Four cross bars on the 2 mm sheet floor of a muffle furnace's base take loads that the sheet can't: one lies over the front feet, one over the rear feet and two under a 55 kg transformer, and one pattern should serve all four places. Measured from the floor's middle, the feet's M8 studs come up 270 mm to each side and end 21 mm above the floor, the transformer's M8 screws come down 30 and 230 mm to the left and reach 9 mm into the bar, and the side walls that bring the weight down stand at 324 mm, with 646 mm clear between them. The furnace weighs up to 220 kg, may rock on two feet and stands in a dry room; 1,200 bars are needed a year.

The brief asks for M8 threads and stiffness on a floor too thin for either. The bar is sawn from 40 × 10 mm flat stock in mild steel S235, which taps well and can be welded to the sheet.

- **Bending:** on two feet each stud takes 220 × 9.81 / 2 = 1,080 N, 54 mm inside the wall, or 58 N·m. Beside the thread 32 mm of width is left, so the section modulus is 32 × 10² / 6 = 533 mm³ and the stress 109 MPa, under half the yield strength.
- **Threads:** 10 mm gives M8 eight turns; the floor alone would give fewer than two. The transformer's screws end 1 mm above the floor.
- **One pattern:** every bar has all four threads. Two stay empty, but any bar fits any of the places, laid the same way round.
- **Length:** 636 mm leaves 5 mm at each end, clear of the floor's bends.

The model, in OpenSCAD:

```openscad
// Floor bar.

$fn = 96;

SIDES = [-1, 1];
BAR_L = 636;
BAR_W = 40;
BAR_T = 10;
FOOT_X = 270;
CORE_BOLT_X = 100;
TRANSFORMER_X = -130;
BAR_HOLES = [
    for (s = SIDES) [s * FOOT_X, 0],
    for (s = SIDES) [TRANSFORMER_X + s * CORE_BOLT_X, 0]
];

// Holes at points of the XY plane and reach deep to both sides of it.
module holes(points, d, reach) {
    for (point = points)
        translate(point)
            cylinder(d = d, h = 2 * reach, center = true);
}

module bar() {
    eps = 0.01;
    difference() {
        translate([-BAR_L / 2, -BAR_W / 2, 0])
            cube([BAR_L, BAR_W, BAR_T]);
        holes(BAR_HOLES, 8, BAR_T + eps);
    }
}

bar();
```
